When a robot's deck hits its stop, the last gear of the slew drive must slip instead of stalling the motor. This piece sits on the shaft and carries that gear. Heights in mm from the gear's underside.
- Shaft: 3 mm, knurled, with a 4.3 mm flange whose top is at -1.6.
- Gear: nylon, 2.3 thick, loose; its bore and underside will match your shape. A spring of 0.7 wire and 5.4 inside diameter presses it down with 12.5 N and stiffens by 2.15 N/mm. The spring's collar starts at 7.6.
- It must carry 0.045 N m and give way before 0.073 N m, both ways, again and again.
- Next to it, 9.5 from the axis, turns a pinion of 3.1 tip radius. On the same centre a wheel of 7.05 radius has its top at -2.0.
- Greased; 50,000 a year.

Slipping both ways calls for ridges with equal ramps on both flanks. Six of them, 0.7 mm high, stand on a disc 10 mm across and 1.6 mm thick, which clears the pinion and the wheel. Each ridge spans 44 degrees at its foot and 6 at its crest. Half way out, at 3.6 mm, the ramp rises 0.7 mm over 1.2 mm, or 30 degrees.

On the crests the spring presses with 12.5 + 0.7 × 2.15 = 14 N. With a friction of 0.15 the ramps give way at 14 × tan(30° + 8.5°) × 3.6 = 40 N mm, or 0.040 N m. That alone is short of 0.045. The end of the spring rubs at a radius of 3.05 mm and adds 0.15 × 14 × 3.05 = 6 N mm, which makes 0.046 N m: enough, but barely. With a friction of 0.1, ramps and spring give only 0.04 N m. Friction at the sleeve and the gear's teeth adds to that. The teeth push at 7 mm from the axis and 20 degrees off the tangent, so a torque T presses teeth and sleeve with T / 6.6 each. With a friction of 0.15 this adds 0.13 T on the ramps and 0.06 T round the sleeve, and the gear slips at 46.5 / 0.81 = 57 N mm, or 0.057 N m. The same sum gives 0.046 N m with a friction of 0.1 and 0.072 with 0.2. Both are only just inside the limits, and a stiffer spring would break the upper one, so the true value has to be tested against both limits. The ramps follow radii, and so bear along their whole length as the gear rides up.

A sleeve of 5 mm, 4.4 mm long, guides the gear at full lift and centres the spring. Acetal runs well against nylon. The bore is 2 per cent tight on the knurl, and the disc stops on the shaft's flange.

CAD program (CadQuery, mm):

```python
"""Clutch dog."""

import math
import cadquery as cq

THIN = 1.6  # thickness of the disc
PRESS = 0.02  # interference of acetal on a knurled steel shaft, as a share of its diameter: 47 MPa round the bore
DOGS, DOG_H, DOG_R, DOG_SLEEVE_D, DOG_SLEEVE_L = 6, 0.7, 5, 5, 4.4
RIDGE_R, RIDGE_FOOT, RIDGE_CREST = 4.7, 44, 6  # outer radius, and degrees spanned: the ramps rise at 30 degrees half way out
SLEW_JOURNAL_D = 3


def tight(d):
    """The bore of an acetal hub that is pressed on a shaft of d."""
    return d * (1 - PRESS)


def sector(z, inner, outer, span):
    def at(r, angle):
        return r * math.cos(math.radians(angle)), r * math.sin(math.radians(angle))

    return (
        cq.Workplane("XY", origin=(0, 0, z))
        .moveTo(*at(inner, -span / 2))
        .threePointArc(at(inner, 0), at(inner, span / 2))
        .lineTo(*at(outer, span / 2))
        .threePointArc(at(outer, 0), at(outer, -span / 2))
        .close()
        .val()
    )


def turned(*corners):
    """Revolves the section (radius, z) about z."""
    return cq.Workplane("XZ").polyline(corners).close().revolve(360, (0, 0, 0), (0, 1, 0))


def bore(d, mouth, end):
    """A bore along z with a lead-in at its mouth."""
    r, inside = d / 2, mouth + math.copysign(0.3, end - mouth)
    return turned((0, mouth), (r + 0.17, mouth), (r, inside), (r, end), (0, end))


def dog_teeth(reach):
    """Six ridges on z = 0. Their ramps are ruled by radii, so that they bear along their whole length as they ride up."""
    sections = [sector(z, DOG_SLEEVE_D / 2 - 0.5, reach, span) for z, span in ((0, RIDGE_FOOT), (DOG_H, RIDGE_CREST))]
    ridge = cq.Workplane(obj=cq.Solid.makeLoft(sections, True))
    return [ridge.rotate((0, 0, 0), (0, 0, 1), k * 360 / DOGS) for k in range(DOGS)]


def make_clutch_dog():
    """Pressed down on the flange of the slew shaft; the clutch gear turns and lifts on its sleeve."""
    r = DOG_SLEEVE_D / 2
    dog = turned((0, -THIN), (DOG_R, -THIN), (DOG_R, 0), (r, 0), (r, DOG_SLEEVE_L - 0.3), (r - 0.2, DOG_SLEEVE_L), (0, DOG_SLEEVE_L))
    for ridge in dog_teeth(RIDGE_R):
        dog = dog.union(ridge)
    return dog.cut(bore(tight(SLEW_JOURNAL_D), -THIN, DOG_SLEEVE_L))


result = make_clutch_dog()
```
